This arm lifts a turning tool shaft by a ball screw beside it. Datum: shaft axis, and the ball nut's flange face; x right, y back, z up. Travel is 100 mm.

- Guide block: face at y 44, M3 threads at x ±10, z 22 and 42.
- Ball nut at (46, 28): body 24 mm, up through the arm to z 24; flange 40 × 30 below, M4 at x ±16 from its axis.
- Shaft: two bearings, 19 × 6 mm, a 0.2 to 0.55 shim between, clamped from above by a plate with M3 at x ±14. The upper ring stands 0.03 to 0.08 proud.
- Rubber stops, 10 mm: below at (−21, 37), above at (23, 30), z 16.
- The screw's bearing block, x 17 to 68, from y 13 back, has its underside at z 26 at the upper stop.
- A motor fills x 35 to 77, y −31 to 11, z −6 to 42 at the lower stop.
- Flag: M3 on a face at x −26, y 31 and 38, z 8.
- A sensor fills x −33 to −20 behind y 44. Another, x ±12.5, y 26 to 38, is 2 mm below at the lower stop, which yields 3.5.
- Screw force: 260 N.
- 200 a year.

Shaft, nut and guide block must stay in line with one another, so one piece holds all three. I mill it from 6061-T6 from both sides, with the bearing seat bored.

The arm is 16 mm thick. Where it leaves the web that carries the guide block, 260 N at 31 mm over a section 31 by 16 gives only about 6 MPa; the thickness serves the bearings. Their seat is 12.2 mm deep, so two 6 mm rings and a 0.25 shim stand 0.05 proud and the plate clamps both. A 16.5 mm bore leaves a ledge under the lower ring.

A web 9 mm thick rises to z 47 for the guide block's screws. They go in from the front through clearance holes, so the arm can be aligned before they are tightened.

Two cuts make room for the sensors. The rear left corner is bevelled by 2.5 mm to pass the one behind. A recess 2 mm deep underneath leaves 0.5 mm over the other when the rubber is fully pressed.

The upper stop must protect the nut too. Its body ends 2 mm under the screw's bearing block, and the same rubber under the same 260 N yields 3.5 mm, so under a flat block the nut would strike 1.5 mm too soon. The nut's height and the travel are given, so the room has to come from the block: I ask its designer for a counterbore 26 mm wide and 2 mm deep in the underside, round the screw. That leaves 0.5 mm here too. Until the block has it, the upper stop does not protect the nut, so it must be in before the parts are made.

CAD program (build123d, mm):

```python
"""Z slider."""

from build123d import *

def grid(us, vs):
    return [(u, v) for u in us for v in vs]


def both(half, middle=0):
    return (middle - half, middle + half)


TOP, BOTTOM, RIGHT, LEFT, BACK, FRONT = (0, 0, 1), (0, 0, -1), (1, 0, 0), (-1, 0, 0), (0, 1, 0), (0, -1, 0)
PITCH = {2: 0.4, 3: 0.5, 4: 0.7, 5: 0.8, 6: 1, 8: 1.25}
CLEAR = {2: 2.4, 3: 3.4, 4: 4.5, 5: 5.5, 6: 6.6, 8: 9}
LEAD_IN = 0.5
GUIDES = {  # rail width, height, hole pitch, seat of the screw; block width, length, underside, top, holes along, across, thread depth
    15: (15, 10, 40, 5.5, 32, 42, 4, 16, 20, 25, 4),
    12: (12, 8, 25, 3.5, 27, 45, 3, 13, 20, 20, 3.5),
    9: (9, 6.5, 20, 3, 20, 29, 2, 10, 10, 15, 3)}
BACK_Y = 56
SCREW_AT = (46, 28)
NUT_SCREWS = grid(both(16), [0])
Z_RAIL_Y = BACK_Y + 1  # the plane on which the guide block's rail lies
SEAT_T = 16
SLIDER_BACK = Z_RAIL_Y - GUIDES[12][7]
SLIDER_LEFT = -26
SLIDER_WEB, SLIDER_BEVEL, SLIDER_RECESS_Y, SLIDER_RECESS = 15, 2.5, 23, 2  # the bevel passes the Z sensor; the recess clears the R sensor when the bumper gives
PAIR_W, PAIR_SHIM, PAIR_NIP = 6, 0.25, 0.05  # the upper outer ring stands proud of its seat, so that the retainer clamps both
PAIR_TOP = SEAT_T + PAIR_NIP
PAIR_Z = PAIR_TOP - 2 * PAIR_W - PAIR_SHIM
Z_BLOCK = 32
Z_BLOCK_SCREWS = grid(both(10), both(10, Z_BLOCK))
RETAINER_SCREWS = grid(both(14), [0])
Z_FLAG_SCREWS = grid((31, 38), [SEAT_T / 2])
FACING = {TOP: Rot(0, 0, 0), BOTTOM: Rot(180, 0, 0), RIGHT: Rot(0, 90, 0), LEFT: Rot(0, -90, 0), BACK: Rot(-90, 0, 0), FRONT: Rot(90, 0, 0)}
CUT = Mode.SUBTRACT
UNDER = (Align.CENTER, Align.CENTER, Align.MAX)
CENTRE = [(0, 0)]


def moved(points, du, dv=0):
    return [(u + du, v + dv) for u, v in points]


def spots(side, level, points):
    """Places on the face that looks to `side`; a point gives the two other coordinates in the order x, y, z."""
    return [Pos((level, u, v) if side[0] else (u, level, v) if side[1] else (u, v, level)) * FACING[side] for u, v in points]


def outline(corners):
    """A sketch through corners (u, v) or (u, v, radius)."""
    points = [c[:2] for c in corners]
    area = sum(a[0] * b[1] - a[1] * b[0] for a, b in zip(points, points[1:] + points[:1]))
    with BuildSketch() as sketch:
        Polygon(*(points if area > 0 else points[::-1]), align=None)
        for u, v, radius in (c for c in corners if len(c) == 3 and c[2]):
            fillet(sketch.vertices().sort_by_distance((u, v, 0))[0], radius)
    return sketch.sketch


def oblong(us, vs, radius=0):
    return [(us[0], vs[0], radius), (us[1], vs[0], radius), (us[1], vs[1], radius), (us[0], vs[1], radius)]


def prism(axis, section, span, mode=Mode.ADD):
    """Extrudes a sketch, or a list of corners, along X, Y or Z."""
    plane, way = {"X": (Plane.YZ, RIGHT), "Y": (Plane.XZ, BACK), "Z": (Plane.XY, TOP)}[axis]
    sketch = outline(section) if isinstance(section, list) else section
    extrude(Pos(Vector(way) * min(span)) * (plane * sketch), amount=abs(span[1] - span[0]), dir=way, mode=mode)


def block(xs, ys, zs, mode=Mode.ADD):
    with Locations((min(xs), min(ys), min(zs))):
        Box(*(abs(b - a) for a, b in (xs, ys, zs)), align=Align.MIN, mode=mode)


def holes(side, level, points, d, depth):
    with Locations(*spots(side, level, points)):
        Cylinder(d / 2, depth, align=UNDER, mode=CUT)


def tapped(side, level, points, m, depth, blind=False):
    holes(side, level, points, m, depth)
    if blind:
        holes(side, level, points, m - PITCH[m], depth + 2 * PITCH[m])


def seats(side, level, points, d, depth, lead_in=LEAD_IN):
    """Bores with a chamfered mouth."""
    holes(side, level, points, d, depth)
    with Locations(*spots(side, level, points)):
        Cone(d / 2, d / 2 + lead_in, lead_in, align=UNDER, mode=CUT)


def bearing_pair_seat():
    """A seat for two 698 bearings, with the retainer's screws."""
    seats(TOP, SEAT_T, CENTRE, 19, SEAT_T - PAIR_Z)
    holes(TOP, SEAT_T, CENTRE, 16.5, SEAT_T)
    tapped(TOP, SEAT_T, RETAINER_SCREWS, 3, 8, blind=True)


with BuildPart() as part:
    prism("Z", [(-18, -16, 5), (19, -16, 5), (19, 13, 7), (68, 13, 2), (68, SLIDER_BACK, 2),
                (-SLIDER_WEB, SLIDER_BACK), (SLIDER_LEFT, SLIDER_BACK - SLIDER_BEVEL), (SLIDER_LEFT, 25)], (0, SEAT_T))
    block(both(SLIDER_WEB), (SLIDER_BACK - 9, SLIDER_BACK), (SEAT_T, Z_BLOCK + 15))
    prism("Z", oblong(both(SLIDER_WEB), (SLIDER_RECESS_Y, BACK_Y), 6.5), (0, SLIDER_RECESS), CUT)
    bearing_pair_seat()
    seats(BOTTOM, 0, [SCREW_AT], 24.2, SEAT_T)
    tapped(BOTTOM, 0, moved(NUT_SCREWS, *SCREW_AT), 4, 10, blind=True)
    holes(BACK, SLIDER_BACK, Z_BLOCK_SCREWS, CLEAR[3], 9)
    tapped(LEFT, SLIDER_LEFT, Z_FLAG_SCREWS, 3, 7, blind=True)

result = part.part
```
